- Guides a sprung marking die on the front of a small twin-rod air cylinder.
- Datum: centre of the cylinder's end plate, mm. The plate is 15 x 41, with M3 threads at y ±15.
- Die axis: x -9.5, square to the plate. Shank 12 diameter and 16 long, head 22.
- The die moves 5: from its head touching the holder to 5 out. It must not fall out.
- Two flats on the shank, 9.6 across, run from 3.25 to 11.25 behind the head.
- Spring: 7 outside diameter, 22 long when the head is 1 off the holder. Its front end sits inside the die, 4 ahead of the head's back face.
- Force: 50 N in work, 78 N at most.
- Ink and dust are about; 12 a year.

The die's spring fixes the depth. It is 22 mm long with the head 1 mm off, and 4 mm of it lies ahead of the head's back face, so the bore is 22 - 4 - 1 = 17 mm deep. In a 20 mm thick block this leaves a flat 3 mm floor for the spring. A 3.4 mm hole through the floor lets air out as the die moves.

The block is 6061, milled and anodised, 30 x 40 mm. The 12 mm bore is a fitted one with a lead-in.

An M4 thread from the side, 5 mm below the front face, takes a screw with a 2.5 mm point that runs on a flat of the shank. With the die 5 mm out, the flat ends 6.25 mm below the face, just where the point stops it.

Two plain 3.4 mm holes at y ±15 take long screws into the end plate. They lie 17.8 mm from the die's axis, so their heads clear the 22 mm head. Two corners are chamfered by 6 mm.

The model, in FreeCAD:

```python
"""Stamp holder."""

import FreeCAD as App
import Part
from FreeCAD import Vector

DOWN = Vector(0, 0, -1)
REAR = Vector(1, 0, 0)
CLEARANCE = {3: 3.4, 4: 4.5, 5: 5.5, 6: 6.6, 8: 9, 10: 11}
LEAD_IN = 0.5
HOLDER_CORNER = 3
DIE_SHIFT, DIE_HOLDER_X, DIE_HOLDER_W, DIE_HOLDER_T, DIE_HOLDER_SCREWS = -9.5, (-22.5, 7.5), 40, 20, (-15, 15)
DIE_SHANK_D = 12
DIE_BORE_L = 17
DOG_SCREW_L = 8
DOG_DEPTH = 5


def fitted(d, at, way, depth):
    """An H7 hole with a lead-in."""
    bore = Part.makeCylinder(d / 2, depth, at, way)
    lead_in = Part.makeCone(d / 2 + LEAD_IN, d / 2, LEAD_IN, at, way)
    return bore.fuse(lead_in)


DIE_BORE = fitted(DIE_SHANK_D, Vector(DIE_SHIFT, 0, DIE_HOLDER_T), DOWN, DIE_BORE_L)
DIE_HOLDER_HOLES = [*[Part.makeCylinder(CLEARANCE[3] / 2, DIE_HOLDER_T, Vector(x, y, DIE_HOLDER_T), DOWN)  # two screws, and a vent behind the die
                      for x, y in (*[(0, y) for y in DIE_HOLDER_SCREWS], (DIE_SHIFT, 0))],
                    Part.makeCylinder(4 / 2, DOG_SCREW_L, Vector(DIE_HOLDER_X[0], 0, DIE_HOLDER_T - DOG_DEPTH), REAR)]

x0, x1 = DIE_HOLDER_X
y1 = DIE_HOLDER_W / 2
corner = 2 * HOLDER_CORNER
outline = Part.makePolygon([
    Vector(x0 + corner, -y1, 0),
    Vector(x1, -y1, 0),
    Vector(x1, y1, 0),
    Vector(x0 + corner, y1, 0),
    Vector(x0, y1 - corner, 0),
    Vector(x0, -y1 + corner, 0),
    Vector(x0 + corner, -y1, 0),
])
holder = Part.Face(outline).extrude(Vector(0, 0, DIE_HOLDER_T))
holder = holder.cut(DIE_BORE)
for hole in DIE_HOLDER_HOLES:
    holder = holder.cut(hole)

result = holder.removeSplitter()
Part.show(result)
```
